The pulley that drives an actuator's carriage has to move an HTD 5M belt, 18 mm wide, by 80 mm a turn. It passes on 8.5 N m, plus about 1 N m of friction, in both directions, and the carriage must return to the same place within 0.05 mm, so no play is allowed on the shaft.

The steel shaft's seat is 12.73 mm in diameter with a straight knurl 15 mm long. Between a shoulder and a spacer there are 22 mm, shared with two guide discs 1.5 mm thick, one at each end of the teeth. Speed is 1,000 rpm in a closed housing. We need 400 a year.

80 mm a turn at 5 mm pitch means 16 teeth. That is a standard profile, so I saw lengths of 6061 pulley stock and only face and ream them. Cutting teeth ourselves would gain nothing.

The length is 19 mm: the 22 mm seat less two discs, and 1 mm more than the belt.

A keyway would cut into the 3.7 mm of wall between bore and tooth roots, and a key works loose under reversals. The bore is therefore a plain 12.70 mm, 0.03 mm tighter than the seat. I estimate about 56 MPa of pressure. At a friction of 0.15 that holds 56 × 0.15 × π × 12.7² × 18 / 2 = 38 N m, four times the load, before the knurl bites. The assembled grip is still to be tested.

A 0.5 mm bevel at each end of the bore starts it straight over the knurl.

The part in build123d (millimetres):

```python
"""Drive pulley."""

from functools import cache
from math import acos, degrees, pi
from build123d import *

LEAD_IN = 0.5
BELT_PITCH = 5
CORD = 0.57
GROOVE_H, GROOVE_R, TIP_R = 2.16, 1.6, 0.4
MAIN_TEETH = 16
MAIN_W = 18


def pitch_r(teeth):
    return teeth * BELT_PITCH / (2 * pi)


PULLEY_W = MAIN_W + 1
PULLEY_BORE = 12.7
SIDES = (-1, 1)
HIGH = (Align.CENTER, Align.CENTER, Align.MAX)


def on(normal, points):
    """Places on a face that looks along normal."""
    return Locations(*[Plane(p, z_dir=normal).location for p in points])


def hole(d, depth):
    Cylinder(d / 2, depth, align=HIGH, mode=Mode.SUBTRACT)


def lead_in(d, size=LEAD_IN):
    Cone(d / 2, d / 2 + size, size, align=HIGH, mode=Mode.SUBTRACT)


@cache
def pulley_section(teeth):
    """Pulley stock, with a tooth on +X."""
    tip, step = pitch_r(teeth) - CORD, 360 / teeth
    hollow, knuckle, apart = tip - GROOVE_H + GROOVE_R, tip - TIP_R, GROOVE_R + TIP_R
    spread = degrees(acos((hollow**2 + knuckle**2 - apart**2) / (2 * hollow * knuckle)))

    def polar(r, angle):
        return Vector(r, 0).rotate(Axis.Z, angle)

    with BuildSketch() as section:
        with BuildLine():
            for a in ((k + 0.5) * step for k in range(teeth)):
                flanks = [(polar(hollow, a) * TIP_R + polar(knuckle, a + s * spread) * GROOVE_R) / apart for s in SIDES]
                RadiusArc(polar(tip, a - spread), flanks[0], -TIP_R)
                ThreePointArc(flanks[0], polar(tip - GROOVE_H, a), flanks[1])
                RadiusArc(flanks[1], polar(tip, a + spread), -TIP_R)
                RadiusArc(polar(tip, a + spread), polar(tip, a + step - spread), -tip)
        make_face()
    return section.sketch


with BuildPart() as pulley:
    extrude(pulley_section(MAIN_TEETH), PULLEY_W / 2, both=True)
    for s in SIDES:
        with on((0, 0, s), [(0, 0, s * PULLEY_W / 2)]):
            hole(PULLEY_BORE, PULLEY_W)
            lead_in(PULLEY_BORE)

result = pulley.part
```
